I need the flange by which a coil car's lift cylinder hangs in its frame. Quantity: 12 a year.

Lengths run down from the barrel's upper end.
- The barrel is 150 outside; the flange joins its upper end.
- A gland screws into the barrel. Its collar, 160 across, lies on the barrel's end face, so nothing may stand proud there.
- An oil port's block sits on the barrel from 48 downward, and is already in place when the flange goes on.
- The frame's seat is a flat face, 340 square, with a bore of 170 and eight M16 threads on 210. The port block points midway between two, and passes the seat in a notch 36 wide, which runs from the bore to 120 from the axis.
- The lowered saddle stops 30 above the barrel's end.

At 100 bar the cylinder presses the flange down on its seat with 123 kN. A jammed saddle can pull it up with 78.5 kN. The barrel must hang square to the seat.

The flange passes 123 kN from the barrel to a seat that begins only 10 mm outside it, except at the port block's notch, which takes 36 mm of the bore's 534 mm round. The ring is therefore loaded mostly in shear, and 25 mm of S355 is ample. It is plasma-cut, rough-turned, drilled and welded to the barrel.

The port block stands 17 beyond the pilot's end and hinders a torch there. The weld therefore lies in one groove, 10 deep, at the barrel's end, where it can be dressed flush under the gland's collar. It carries 123,000/(π × 150 × 10) = 26 MPa.

A rim of 250 leaves 8 mm outside the heads of the M16 screws. Each screw holds 78.5/8 = 9.8 kN against an upward pull, and its 16 mm head stays 14 below the lowered saddle.

A pilot of 169.9, 6 long, centres the cylinder in the 170 bore. Rim, face and pilot are turned true to the barrel after welding, so it hangs square.

The part in OpenSCAD (millimetres):

```openscad
// Cylinder flange, drawn upside down: z = 0 is the barrel's upper end, and z runs down the barrel.

$fn = 192;

CLEAR = 17.5;  // M16, ISO 273, medium
BARREL_D = 150;
FLANGE_D = 250;
FLANGE_T = 25;
FLANGE_PCD = 210;
FLANGE_SCREWS = 8;
PILOT_D = 170;
PILOT_H = 6;
PILOT_PLAY = 0.1;
FLANGE_BEVEL = 10;  // the flange is welded last, in this groove only, and dressed flush under the gland's collar

eps = 0.01;


// Half section of a turned piece, from corners [diameter, z].
module section(corners) {
    polygon([for (c = corners) [c[0] / 2, c[1]]]);
}


// Places on a bolt circle.
module circle_of(pcd, count, start = 0) {
    for (k = [0 : count - 1])
        rotate([0, 0, start + k * 360 / count])
            translate([pcd / 2, 0, 0])
                children();
}


// Rim, seating face and pilot.
function flange_corners() =
    let (rim = FLANGE_D, pilot = PILOT_D - PILOT_PLAY, face = FLANGE_T)
    [
        [rim - 2, 0],
        [rim, 1],
        [rim, face - 1],
        [rim - 2, face],
        [pilot, face],
        [pilot, FLANGE_T + PILOT_H - 1],
        [pilot - 2, FLANGE_T + PILOT_H]
    ];


module flange_ring() {
    bore = BARREL_D + 0.2;
    rotate_extrude()
        section(concat(
            [[bore, FLANGE_BEVEL], [bore + 2 * FLANGE_BEVEL, 0]],
            flange_corners(),
            [[bore, FLANGE_T + PILOT_H]]
        ));
}


module flange() {
    difference() {
        flange_ring();
        circle_of(FLANGE_PCD, FLANGE_SCREWS, 22.5)
            translate([0, 0, -eps])
                cylinder(d = CLEAR, h = FLANGE_T + 2 * eps);
    }
}


flange();
```
